- Shuts the battery bay in a toy drone's belly; opened and closed by one finger, without tools, at every charge.
- Datum: the craft's middle, heights from the floor.
- Bay rim: z = 27, 28.2 x 53.4 mm outside, centred at y = 12.5.
- Hinge: two 1.5 mm pins on the line x = -16.9, z = 26. They stand out of lugs, from y = -0.4 to 4 and from 25.4 to 21.
- Catch: a slot in the belly, 5.8 x 9 mm, centred at (17.1, 10.2). Its outer edge, x = 20, has a ledge facing up at z = 30.5. There is free height to z = 41.
- Cell: 14 g, underside at z = 29, pressed by a foam pad stuck on this part.
- Load: ten times the cell's weight, 1.4 N, in a hard landing.
- 100,000 a year.

A separate spring or slider would add parts, so the latch is moulded with the door in ABS. There is height to use: a hairpin rises through the slot to z = 40 and comes back down to a finger tip at 24.5 mm. The long arm keeps the strain low.

A barb reaches x = 20.9 and so lies 0.9 mm over the ledge. I estimate 2.5 N to free it. At the bow that is 2.5 x 14 / 1.25 = 28 MPa, below ABS's yield of some 40; its life is to be tested. The barb stands 0.35 to 0.7 mm above the ledge, and the foam takes up this play.

The plate is 1 mm thick and covers the rim. Four ribs, 1.5 mm high, run across it. Without them a swelling cell could bow the plate and draw the barb back.

Two knuckles bored 1.7 mm turn on the pins. Side pins in the mould form these bores, and a blade forms the gap inside the hairpin.

CAD program (build123d, mm):

```python
"""Battery door. Its latch is a hairpin spring whose barb lies 0.9 mm over its ledge; ribs keep the door from bowing under the cell, which would draw the barb back."""

import math
from build123d import *

SKIN_DRAFT = 1.5
DRAFT = 0.75
SHUT_OFF = 3
BAY_Y = 12.5
BAY_WIDE = 26.2
BAY_LONG = 51.4
BAY_RIM = 27
BAY_WALL = 1
DOOR_THICK = 1
DOOR_RIB_HIGH = 1.5
HINGE_X = -16.9
HINGE_Z = BAY_RIM - DOOR_THICK
HINGE_PIN = 1.5
HINGE_PIN_LONG = 8
HINGE_PLAY = 0.2
KNUCKLE_R = 1.8
GUSSET = 5
LUG_LONG = 3.6
HINGE_SPAN = 33
LATCH_X, LATCH_BOW, LATCH_OUT, LATCH_Y, LATCH_TOP, LATCH_TIP = 14.6, 17.7, 19.8, 10.2, 40, 24.5
LATCH_WIDE = 8.4
LATCH_THICK = 1
LATCH_STEM = 1.3
LATCH_LEDGE = 30.5
LATCH_BARB = 1.1
LATCH_PLAY, LATCH_RISE = 0.35, 0.35  # the barb sinks 0.7 as it is pressed back; the pad takes up the play


def pad(at, size, root, tip, corner=0.0, draft=DRAFT):
    """An upright rectangular pad or pocket, of that size at its tip and drafted toward its root."""
    grow = abs(root - tip) * math.tan(math.radians(draft))
    with BuildPart() as shape:
        for z, more in ((tip, 0), (root, grow)):
            with BuildSketch(Plane((*at, z))):
                if corner >= min(size) / 2:
                    SlotOverall(max(size) + 2 * more, min(size) + 2 * more, rotation=90 * (size[1] > size[0]))
                elif corner:
                    RectangleRounded(size[0] + 2 * more, size[1] + 2 * more, corner + more)
                else:
                    Rectangle(size[0] + 2 * more, size[1] + 2 * more)
        loft(ruled=True)
    return shape.part.solid()


def profile_y(points, y, wide):
    """An outline in x and z, drawn out along y to both sides of y."""
    return Solid.extrude(Face(Wire.make_polygon([(x, y - wide / 2, z) for x, z in points])), (0, wide, 0))


def lug_levels():
    """The y of each hinge lug's outer face, and the way from there to the door's knuckle."""
    return [(BAY_Y - way * HINGE_SPAN / 2, way) for way in (1, -1)]


def hinge_bores(length, d):
    """The hinge pins' holes, from outside to a length inside each lug's face."""
    return [Solid.make_cylinder(d / 2, length + 1, Plane((HINGE_X, y - way, HINGE_Z), z_dir=(0, way, 0))) for y, way in lug_levels()]


def latch_gap():
    """The inside of the latch's bow, from the door to the finger tip."""
    inner, top = LATCH_X + LATCH_STEM, LATCH_TOP - LATCH_STEM
    return [(inner + 0.05, BAY_RIM - DOOR_THICK), (inner + 0.2, top - 0.2), (inner + 0.4, top),
            (LATCH_BOW - LATCH_THICK + 0.1, top), (LATCH_OUT - LATCH_THICK - 0.1, LATCH_LEDGE), (LATCH_OUT - LATCH_THICK, LATCH_TIP)]


def latch_sides():
    """The drafted width of the latch."""
    return pad((LATCH_X, LATCH_Y), (14, LATCH_WIDE - 1.2), LATCH_TIP, LATCH_TOP, 0, SHUT_OFF)


under, barb, catch = BAY_RIM - DOOR_THICK, LATCH_OUT + LATCH_BARB, LATCH_LEDGE + LATCH_PLAY
latch = [(LATCH_X - 1, under), *latch_gap(), (LATCH_OUT - 0.05, LATCH_TIP),
         (LATCH_OUT, catch), (barb, catch + LATCH_RISE), (barb - 0.05, catch + 0.8), (LATCH_OUT - 1, catch + 3.6),
         (LATCH_BOW, LATCH_TOP - 0.7), (LATCH_BOW - 0.7, LATCH_TOP), (LATCH_X + 0.9, LATCH_TOP), (LATCH_X + 0.2, LATCH_TOP - 0.7), (LATCH_X, BAY_RIM), (LATCH_X - 1, BAY_RIM)]
strap = [(HINGE_X, HINGE_Z - KNUCKLE_R + 0.1), (HINGE_X + GUSSET, under), (HINGE_X + GUSSET, BAY_RIM), (HINGE_X, BAY_RIM)]
knuckle = HINGE_PIN_LONG - LUG_LONG
with BuildPart() as spring:
    add(profile_y(latch, LATCH_Y, LATCH_WIDE + 1))
    add(latch_sides(), mode=Mode.INTERSECT)
with BuildPart() as door:
    with BuildSketch(Plane.XY.offset(under)):
        with Locations((0, BAY_Y)):
            RectangleRounded(BAY_WIDE + 2 * BAY_WALL, BAY_LONG + 2 * BAY_WALL, 1.5)
    extrude(amount=DOOR_THICK)
    add(spring.part)
    for y, way in lug_levels():
        start = y + way * (LUG_LONG + 0.2)
        add([Solid.make_cylinder(KNUCKLE_R, knuckle, Plane((HINGE_X, start, HINGE_Z), z_dir=(0, way, 0))),
             profile_y(strap, start + way * knuckle / 2, knuckle)])
        # one rib runs across from the knuckle, another on under the latch's stem
        for rib_y, more in ((start + way * knuckle / 2, 0), (LATCH_Y + way * (LATCH_WIDE / 2 - 0.8), LATCH_STEM + 0.7)):
            add(pad((more / 2, rib_y), (BAY_WIDE + 1.4 + more, DOOR_THICK), under, under - DOOR_RIB_HIGH, 0, SKIN_DRAFT))
    add(hinge_bores(HINGE_PIN_LONG + 0.5, HINGE_PIN + HINGE_PLAY), mode=Mode.SUBTRACT)

result = door.part
```
